Please design the collar for a toy dog. It dresses the neck, covers a seam and carries a heart-shaped tag.

Datum: the collar's lower edge, on the neck's axis. The neck is an oval, 40.5 mm front and back by 35 mm to each side, centred 1.5 mm behind the axis. Above the datum it draws in, to 34 mm by 31 mm at the seam, 8 mm up. It is soft plush on a moving skeleton. The edge of the head's cloth hangs 12 mm above the datum and must stay free. The head nods 6 degrees each way, about an axis across the neck 2 mm above the datum.

The tag has a closed loop, so it has to be threaded on. The opening is about 12 mm high, 4.7 mm deep at the bottom and 2.3 mm at the top. The collar goes on after the coat is closed, over a dog whose head is much wider than its neck. Its ends are then tacked to the coat at the nape.

Children will pull and chew it, so no hard edges. It should look like a buckled strap from behind. Yearly need: 100,000.

A closed ring would neither pass the head nor take the tag, so this is an open strap. It is moulded in TPE to the neck's own oval, so it lies in place without being pulled tight, yet opens far enough to go on. A child's pull could open it too, and let the tag slide off; the tacks at its ends are there to prevent that.

It is 10 mm wide, which leaves 2 mm below the head's cloth at rest, and 1.8 mm thick. A bead adds 0.6 mm along the lower 1.6 mm. The tag's loop is deepest at that edge, and the thin upper edge passes its 2.3 mm.

With its edge at 12 mm all round, the head's cloth does not stay free. A nod of 6 degrees dips its edge by 42 x sin 6° = 4.4 mm at the throat and the nape, 2.4 mm below the top of the strap. The strap has to cover the seam at 8 mm, so it can't give way; the designer of the head's cloth is asked to raise the edge from 12 mm at the sides to 17 mm above the datum at the throat and the nape. The head reaches further out at that height, to about 45 mm, so the edge then dips by 45 x sin 6° = 4.7 mm. That leaves 17 - 4.7 - 10 = 2.3 mm at full nod, as a sewn edge in plush can stray by a millimetre or two.

The ends meet at the nape, where fur and head hide the gap best. The buckle is a mere relief: a strap end, 23 mm long as seen from behind, and two raised keepers. A working one would add loose parts for a child to pull off. The gap lies to one side of the relief, so the tag threads on from the plain end and never has to pass the buckle.

The strap end follows the curve and is one with the strap over its whole length. It stands 0.6 mm proud, flush with the bead. The strap would curve away from a straight one: its last 13 mm or so would be a loose tab, with its tip nearly 8 mm off the strap, which a child could hook or bite off.

One degree of draft lets the strap leave its oval core.

The model, in CadQuery:

```python
"""Collar. An open strap, moulded to the neck's curve; its ends meet at the nape, where the buckle is a dummy"""

import math
import cadquery as cq

NECK_X, NECK_Y, NECK_MID = 40.5, 35, 1.5  # half length, half width and middle under the collar
COLLAR_W, COLLAR_T, COLLAR_BEAD, STRAP_END = 10, 1.8, 0.6, 23
WALL = 1.6
SHUT_OFF = 3


def block(at, size, tip, draft):
    """A rib, pocket or notch along z, of this size at its root, that narrows toward its tip."""
    return cq.Workplane("XY").center(*at).rect(*size).extrude(tip, taper=draft)


def collar_oval(grow, z0, z1):
    """The neck's oval, grown, with a degree of draft."""
    lean0, lean1 = ((COLLAR_W - z) * math.tan(math.radians(1)) for z in (z0, z1))
    return (
        cq.Workplane("XY", origin=(NECK_MID, 0, z0))
        .ellipse(NECK_X + grow + lean0, NECK_Y + grow + lean0, rotation_angle=180)
        .workplane(offset=z1 - z0)
        .ellipse(NECK_X + grow + lean1, NECK_Y + grow + lean1, rotation_angle=180)
        .loft()
    )


nape = NECK_MID + NECK_X
relief = (  # trimmed to one oval, so that all of it follows the strap's curve
    block((NECK_MID, 0), (100, 100), WALL, draft=0)  # bead
    .union(block((nape, -STRAP_END / 2), (30, STRAP_END), COLLAR_W, draft=1))  # the strap's end: a straight bar would stand clear of the strap beyond about y = -10
    .intersect(collar_oval(COLLAR_T + COLLAR_BEAD, 0, COLLAR_W))
)
collar = collar_oval(COLLAR_T, 0, COLLAR_W).union(relief)
for y in (-4, 4):
    collar = collar.union(block((nape + 1.6, y), (3.4, 2.4), COLLAR_W, draft=1))  # keepers
collar = collar.cut(collar_oval(0, -1, COLLAR_W + 1))
collar = collar.cut(block((nape + 1, 6.6), (6, 1.4), COLLAR_W, -SHUT_OFF))  # the tag is threaded on from this end

result = collar
```
